- Job: anchor an 11.8 mm silicone-sheathed lead where it enters a 230 V, 32 A plug, so that a 100 N outward pull doesn't reach the terminals.
- Distances run outward along the lead from the flat end face of the plug's grip, which is 42 mm across.
- That face carries two pegs, 3 mm across and 3 mm high, 32 mm apart about the axis. Tightening must not twist the lead.
- A rubber grommet round the lead stands 1 mm proud of the face, 22 mm across at its top. This part has to press it home.
- A nut screws on over everything, with 40.4 mm clear inside its thread. When tight, its inner cone, 25° to the axis, narrows from 21.3 mm across at 8 mm to 14.8 mm at 15 mm.
- The lead is pushed through from the nut's side before it is wired.
- Used outdoors at -30 to +50 °C. 20,000 are needed a year.

A pull on the lead should tighten the clamp, so eight jaws point outward into the nut's cone, their heads sloped at the same 25°. Without friction on the cone, 100 N closes them with 100 / tan 25° = 214 N. From the pull alone, plain jaws would need a friction coefficient of 0.47 on the sheath, so each has a tooth.

The teeth stand 10.6 mm across and bite 0.6 mm into the sheath. Their steep side faces the plug, against the pull; the sloped side lets the lead in. Entering, the lead springs each 1.3 mm jaw open by 0.6 mm over 8.5 mm. As a flat strip that strains it 1.5 x 1.3 x 0.6 / 8.5² = 1.6%, somewhat more with its curve, which PA6 takes. The V0 grade suits a mains plug.

A 2 mm flange, 39 mm across, clears the nut's thread and presses the grommet. Its two 3.4 mm holes drop over the pegs.

It is injection moulded without slides. The core reaches up to the teeth and blades form the 1.4 mm slits. The jaws lean 3° so that core and blades close without rubbing.

The model, in FreeCAD:

```python
"""Plug collet. The nut's cone closes its toothed jaws on the lead. Its flange, pegged to the grip, presses the grommet home.

z runs outward along the lead, with the grip's end face at z = 131.
"""

import FreeCAD as App
import Part
from FreeCAD import Vector
from math import radians, tan

SHUT_OFF = 3  # lean of the jaws' faces, so that the mould's core and blades shut without rubbing
CABLE_D = 11.8
GRIP_END = 131
NUT_TOP = 147
NUT_THREAD = 42
JAWS, JAW_SLIT, JAW_T, JAW_BITE, JAW_HEAD = 8, 1.4, 1.3, 0.6, (141, 143.5)  # the collet that anchors the lead
NUT_CONE, NUT_MOUTH, COLLET_PEGS, PEG = 25, CABLE_D + 3, [(0, -16), (0, 16)], 3


def post(spots, d, root, tip, draft):
    """Round posts along z, d across at the tip and wider toward the root."""
    h = abs(tip - root)
    return [Part.makeCone(d / 2 + h * tan(radians(draft)), d / 2, h, Vector(x, y, root), Vector(0, 0, tip - root))
            for x, y in spots]


def turned(*points):
    """A profile of (radius, z) revolved about z."""
    corners = [Vector(x, 0, z) for x, z in points]
    profile = Part.Face(Part.makePolygon(corners + corners[:1]))
    return profile.revolve(Vector(0, 0, 0), Vector(0, 0, 1), 360)


def rectangle(x0, x1, width, z):
    """A level rectangle from x0 to x1, centred on the x axis."""
    y = width / 2
    return Part.makePolygon([Vector(x0, -y, z), Vector(x1, -y, z), Vector(x1, y, z), Vector(x0, y, z), Vector(x0, -y, z)])


def on_cone(z):
    """The point of the nut's closing cone at this height."""
    return NUT_MOUTH / 2 + (NUT_TOP - 1 - z) * tan(radians(NUT_CONE)), z


def collet_bore():
    """The jaws' inner face, from the teeth down through the flange."""
    r, head = on_cone(JAW_HEAD[0])
    lean = (head - 0.3 - GRIP_END) * tan(radians(SHUT_OFF))
    return [(CABLE_D / 2 - JAW_BITE, head + 0.3), (r - JAW_T, head - 0.3), (r - JAW_T + lean, GRIP_END)]


root, (r, head), tooth = GRIP_END + 2, on_cone(JAW_HEAD[0]), CABLE_D / 2 - JAW_BITE
rim, lean = NUT_THREAD / 2 - 1.5, (head - root) * tan(radians(SHUT_OFF))
collet = turned((rim, GRIP_END), (rim - 0.1, root), (r + lean, root), (r, head), on_cone(JAW_HEAD[1]),
                (tooth + 1.6, JAW_HEAD[1]), (tooth, head + 0.8), *collet_bore())

# slits between the jaws, wider toward the top
grow = (JAW_HEAD[1] - root) * tan(radians(0.6))
slit = Part.makeLoft([rectangle(r - 5, r + 1, JAW_SLIT, root),
                      rectangle(r - 5 - grow, r + 1 + grow, JAW_SLIT + 2 * grow, JAW_HEAD[1])], True, True)
slits = [slit.rotated(Vector(0, 0, 0), Vector(0, 0, 1), i * 360 / JAWS) for i in range(JAWS)]
collet = collet.cut(slits)
collet = collet.cut(post(COLLET_PEGS, PEG + 0.4, root, GRIP_END, 1))

result = collet.removeSplitter()
Part.show(result)
```
